This barrel holds the bearings of a 22,000 rpm grinding spindle in line, and is itself gripped by a split bracket 200 mm long that takes a 100 h5 cylinder. Measured from the barrel's front face, two bearings of 55 mm outside diameter fill 14.5 to 40.5 mm and must be stopped from moving rearward; two more fill 302.5 to 328.5 mm and slide 1 mm each way, while a 54.95 mm spring seat starting at 269.5 mm pushes forward with 480 N. A 38 mm shaft turns through the middle, and covers close the ends at 0 and 340 mm, each with a 54.96 mm spigot, three M5 screws reaching 9.2 mm in on a 66 mm circle, and a 3 mm pin opposite one screw at 33 mm radius, 5 mm deep, with both ends in line. Two O-rings, 55.7 mm across before they go in, seal against the bore at 12 and 332 mm. Coolant wets the outside; 200 are needed a year.

The bracket must not pinch the bearings, so their seats stay at the ends, with 229 mm between them for its 200 mm grip. I bore a 42CrMo4 hollow bar from both ends, drill and tap it, then induction-harden and grind it.

The middle bore is 46 mm. It leaves a 27 mm wall against clamping, clears the shaft by 4 mm, and forms 4.5 mm shoulders at 40.5 and 269.5 mm for the bearing stop and the spring seat. The front seat is 55.004 mm, close on the fixed rings. The rear is 55.015 mm, so that its rings still slide when warm.

Each shoulder has an undercut 2.5 mm wide where the grinding wheel runs out. Both mouths open to 56.4 mm over 2 mm, to lead in bearings and seals. The M5 threads are 11 mm deep in 14 mm holes, so the screws do not bottom, and the pin holes are 6 mm deep.

The model, in FreeCAD:

```python
"""Sleeve."""

import math

import FreeCAD as App
import Part
from FreeCAD import Vector

RELIEF_W, RELIEF_H, RELIEF_RAMP = 2.5, 0.5, 1.5  # undercut for the grinding wheel at a shoulder
DRILL_POINT = 118
BEARING_D = 55
BEARING_W = 13
PAIR_L = 2 * BEARING_W
THRUST_L = 12
NUT_W = 17
SPRING_SEAT_L = 20
FLOAT = 1  # travel of the rear outer rings each way
SLEEVE_D, SLEEVE_L, SLEEVE_CHAMFER = 100, 340, 2
SLEEVE_BORE = 46
LEAD_L, LEAD_H = 2, 0.7  # lead-in for bearings and O-rings
SEAT_D = BEARING_D + 0.004  # ground 2 to 6 um over the measured outer rings
REAR_SEAT_D = BEARING_D + 0.015  # 13 to 17 um over them, so that they still slide when warm
CAP_T = 8
REAR_CAP_T = 11  # lets the rear nut's set screws stand behind the sleeve, in reach of their key
SCREWS, SCREW_CIRCLE = 3, 66
SCREW_D = 5
SCREW_PITCH = 0.8
SCREW_TAP_DEPTH, SCREW_DRILL_DEPTH = 11, 14
CAP_WEB = 4
AXIAL_GAP = 1.5
DOWEL_D = 3
DOWEL_AT = (-SCREW_CIRCLE / 2, 0)  # opposite the first screw
DOWEL_DEPTH = 6
PAIR_DEPTH = CAP_WEB + AXIAL_GAP + NUT_W  # from a cap's outer face
FRONT_PAIR = PAIR_DEPTH - CAP_T
FRONT_SHOULDER = FRONT_PAIR + PAIR_L
REAR_PAIR = SLEEVE_L + REAR_CAP_T - PAIR_DEPTH
REAR_SHOULDER = REAR_PAIR - PAIR_L
SPRING_SHOULDER = REAR_SHOULDER - THRUST_L - FLOAT - SPRING_SEAT_L

ORIGIN, X_AXIS, Z_AXIS = Vector(0, 0, 0), Vector(1, 0, 0), Vector(0, 0, 1)


def section(*corners):
    """Half section through the axis, from (diameter, z) corners."""
    points = [Vector(d / 2, 0, z) for d, z in corners]
    return Part.Face(Part.makePolygon(points + points[:1]))


def band(outer, inner, z0, z1):
    """Half section of a ring or a groove."""
    return section((inner, z0), (outer, z0), (outer, z1), (inner, z1))


def undercut(d, z, way, side=1):
    """Half section of the undercut at shoulder z of a seat that lies toward way; side is -1 in a bore."""
    floor, clear, end = d / 2 - side * RELIEF_H, d / 2 + side * RELIEF_H, z + way * RELIEF_W
    inset = RELIEF_H * (1 - math.sqrt(0.5))
    start = Vector(floor + side * RELIEF_H, 0, z)
    middle = Vector(floor + side * inset, 0, z + way * inset)
    stop = Vector(floor, 0, z + way * RELIEF_H)
    corner = Part.Arc(start, middle, stop).toShape()
    sides = Part.makePolygon([
        stop,
        Vector(floor, 0, end - way * RELIEF_RAMP),
        Vector(clear, 0, end + way * RELIEF_RAMP),
        Vector(clear, 0, z),
        start,
    ])
    return Part.Face(Part.Wire([corner] + sides.Edges))


def blind(d, depth, z=0, way=1):
    """Half section of a drilled hole with its point, from the face at z."""
    point = d / 2 / math.tan(math.radians(DRILL_POINT / 2))
    return section((0, z), (d, z), (d, z + way * depth), (0, z + way * (depth + point)))


def turned(half):
    """The solid of a half section."""
    return half.revolve(ORIGIN, Z_AXIS, 360)


def rims(piece, *corners):
    """The circular edges at (diameter, z) corners."""
    circles = [e for e in piece.Edges if isinstance(e.Curve, Part.Circle)]
    return [e for e in circles for d, z in corners
            if abs(2 * e.Curve.Radius - d) < 1e-3 and (e.Curve.Center - Vector(0, 0, z)).Length < 1e-3]


def tapped(d, pitch, tap_depth, drill_depth):
    """A blind tapped hole, to be cut downward from z = 0."""
    thread = turned(band(d, 0, -tap_depth, 0))
    return thread.fuse(turned(blind(d - pitch, drill_depth, way=-1))).removeSplitter()


def drilled(d, depth):
    """A blind plain hole, to be cut downward from z = 0."""
    return turned(blind(d, depth, way=-1))


screw_hole = tapped(SCREW_D, SCREW_PITCH, SCREW_TAP_DEPTH, SCREW_DRILL_DEPTH)
dowel_hole = drilled(DOWEL_D, DOWEL_DEPTH)

sleeve = turned(band(SLEEVE_D, SLEEVE_BORE, 0, SLEEVE_L))
sleeve = sleeve.cut(turned(band(SEAT_D, 0, 0, FRONT_SHOULDER)))
sleeve = sleeve.cut(turned(band(REAR_SEAT_D, 0, SPRING_SHOULDER, SLEEVE_L)))
sleeve = sleeve.cut(turned(undercut(SEAT_D, FRONT_SHOULDER, -1, -1)))
sleeve = sleeve.cut(turned(undercut(REAR_SEAT_D, SPRING_SHOULDER, 1, -1)))
sleeve = sleeve.removeSplitter()
sleeve = sleeve.makeChamfer(SLEEVE_CHAMFER, rims(sleeve, (SLEEVE_D, 0), (SLEEVE_D, SLEEVE_L)))
for d, z, way in ((SEAT_D, 0, 1), (REAR_SEAT_D, SLEEVE_L, -1)):
    lead = section((0, z), (d + 2 * LEAD_H, z), (d, z + way * LEAD_L), (0, z + way * LEAD_L))
    sleeve = sleeve.cut(turned(lead))

first_screw = screw_hole.translated(Vector(SCREW_CIRCLE / 2, 0, 0))
holes = [first_screw.rotated(ORIGIN, Z_AXIS, i * 360 / SCREWS) for i in range(SCREWS)]
holes.append(dowel_hole.translated(Vector(*DOWEL_AT, 0)))
for hole in holes:
    sleeve = sleeve.cut(hole.rotated(ORIGIN, X_AXIS, 180))
    sleeve = sleeve.cut(hole.translated(Vector(0, 0, SLEEVE_L)))

result = sleeve.removeSplitter()
Part.show(result)
```
